Design one side wall of the welded box column that carries a positioner's tilt drive.

Measure from the top face of the column's foot and the inner face of its front plate. The back plate's inner face is 433 mm behind the front plate's. The lid, which is screwed on, lies 1,150 mm above the foot. The tilt axis is 892 mm up. A thick steel block beside the drive is welded to this wall near the front plate, from 175 mm below the axis to 175 above.

The hanging cradle and its load bend the column with 10.3 kN m in the wall's own plane, shared with the opposite wall. Access to the inside is from the other sides. 60 a year.

Each wall takes half of the bending, 5.2 kN m. I want the whole wall to work, so it fills the space between front, back, foot and lid: 433 x 1,150 mm, a plain rectangle.

In 8 mm S235 the plate alone has a section modulus of 8 x 433² / 6 = 250,000 mm³. That gives about 21 MPa, without counting the front and back plates, which act as flanges. The low stress is welcome, since a column that flexes moves the workpiece.

Access comes from elsewhere, so I leave the wall without openings. The outline is laser-cut, with nothing to bend or drill. It is welded to foot, front and back along its edges and painted with the column.

CAD program (build123d, mm):

```python
"""Column far side, drawn flat: x runs from front to back, y is the height. The front plate's inner face lies at x = 965, the top of the foot at y = 108."""

import math
from dataclasses import dataclass
from build123d import *

HERE = Location()
OFF_Y = Rot(90, 0, 0)
CUT = Mode.SUBTRACT
PITCH = {3: 0.5, 4: 0.7, 5: 0.8, 6: 1, 8: 1.25, 10: 1.5, 12: 1.75, 14: 2, 16: 2, 30: 2}  # coarse, but for M30


def up(z):
    return Pos(0, 0, z)


@dataclass
class Drilled:
    """Holes from z = 0 of at downward. kind: "drill", "flat" (counterbore), "tap" or "ream"."""
    name: str
    at: Location
    points: list
    d: float
    depth: float
    kind: str = "drill"
    through: bool = True


@dataclass
class Bored:
    """A round recess from z = 0 of at downward. rough: what is open before it is cut. A fit has a lead-in, a long one if an O-ring enters. cast: only its stock is left to cut."""
    name: str
    at: Location
    d: float
    depth: float
    rough: float = 0
    fit: bool = False
    cast: bool = False
    o_ring: bool = False

    @property
    def lead_in(self):
        """Its length, and its angle to the axis."""
        return O_RING_LEAD_IN if self.o_ring else (LEAD_IN, 45)


@dataclass
class Pocket:
    """A recess or window w x h with corners r, from z = 0 of at downward."""
    name: str
    at: Location
    w: float
    h: float
    r: float
    depth: float


@dataclass
class Faced:
    """An open flat w x h at z = 0 of at, from which stock is taken."""
    name: str
    at: Location
    w: float
    h: float
    stock: float


FLOOR_FRAME = 80
LEAD_IN = 0.5
O_RING_LEAD_IN = (3, 30)
SEAT_PAD = 8
COLUMN_X = (950, 1410)
COLUMN_TOP = 1258
COLUMN_FRONT = 15
COLUMN_SIDE = 8
COLUMN_BACK = 12
FOOT = (612, 590, 20)


def oblong(w, h, r=0, x=0, y=0):
    with BuildSketch() as sketch:
        with Locations((x, y)):
            RectangleRounded(w, h, r) if r else Rectangle(w, h)
    return sketch.sketch


def outline(points, r=0):
    """A polygon with its corners rounded."""
    turning = sum(a[0] * b[1] - b[0] * a[1] for a, b in zip(points, [*points[1:], points[0]]))
    with BuildSketch() as sketch:
        Polygon(*(points if turning > 0 else points[::-1]), align=None)
        if r:
            fillet(sketch.vertices(), r)
    return sketch.sketch


def slab(sketch, z0, z1, at=HERE, mode=Mode.ADD):
    return extrude(at * up(z0) * sketch, z1 - z0, Plane(at).z_dir, mode=mode)


def turned(profile, at=HERE, mode=Mode.ADD):
    """Revolves a profile of (diameter, z)."""
    return revolve(at * OFF_Y * outline([(d / 2, z) for d, z in profile]), Axis.Z.located(at), mode=mode)


def closed(outside, inside=None):
    return [*outside, *(inside[::-1] if inside else [(0, outside[-1][1]), (0, outside[0][1])])]


def removed_by(cut):
    """What a cut takes away."""
    if isinstance(cut, Faced):
        return [slab(oblong(cut.w, cut.h), 0, cut.stock, cut.at, Mode.PRIVATE)]
    if isinstance(cut, Pocket):
        return [slab(slot(cut.w, cut.h) if 2 * cut.r == cut.h else oblong(cut.w, cut.h, cut.r), -cut.depth, 0, cut.at, Mode.PRIVATE)]
    if isinstance(cut, Bored):
        long, angle = cut.lead_in
        mouth = [(cut.d, -long), (cut.d + 2 * long * math.tan(math.radians(angle)), 0)] if cut.fit else [(cut.d, 0)]
        return [turned(closed([(cut.d, -cut.depth), *mouth]), cut.at, Mode.PRIVATE)]
    profile = [(cut.d, -cut.depth), (cut.d, 0)]
    if cut.kind == "tap" and not cut.through:
        profile = [(cut.d - PITCH[cut.d], -cut.depth - 2 * PITCH[cut.d]), (cut.d - PITCH[cut.d], -cut.depth), *profile]
    hole = turned(closed(profile), mode=Mode.PRIVATE)
    return [cut.at * Pos(x, y) * hole for x, y in cut.points]


def machine(cuts):
    """Takes a piece's faces and recesses from it, then its holes."""
    for holes in (False, True):
        if tools := [tool for cut in cuts if isinstance(cut, Drilled) == holes for tool in removed_by(cut)]:
            add(tools, mode=CUT)


def slot(length, width):
    with BuildSketch() as sketch:
        SlotOverall(length, width)
    return sketch.sketch


def between(xs, ys, r=0):
    return oblong(abs(xs[1] - xs[0]), abs(ys[1] - ys[0]), r, sum(xs) / 2, sum(ys) / 2)


COLUMN_Z = (FLOOR_FRAME + SEAT_PAD + FOOT[2], COLUMN_TOP)
COLUMN_INSIDE = (COLUMN_X[0] + COLUMN_FRONT, COLUMN_X[1] - COLUMN_BACK)
sketch = between(COLUMN_INSIDE, COLUMN_Z)
thickness = COLUMN_SIDE
cuts = ()
windows = ()

with BuildPart() as part:
    extrude(sketch, thickness)
    for window in windows:
        extrude(window, thickness, mode=CUT)
    machine(cuts)

result = part.part
```
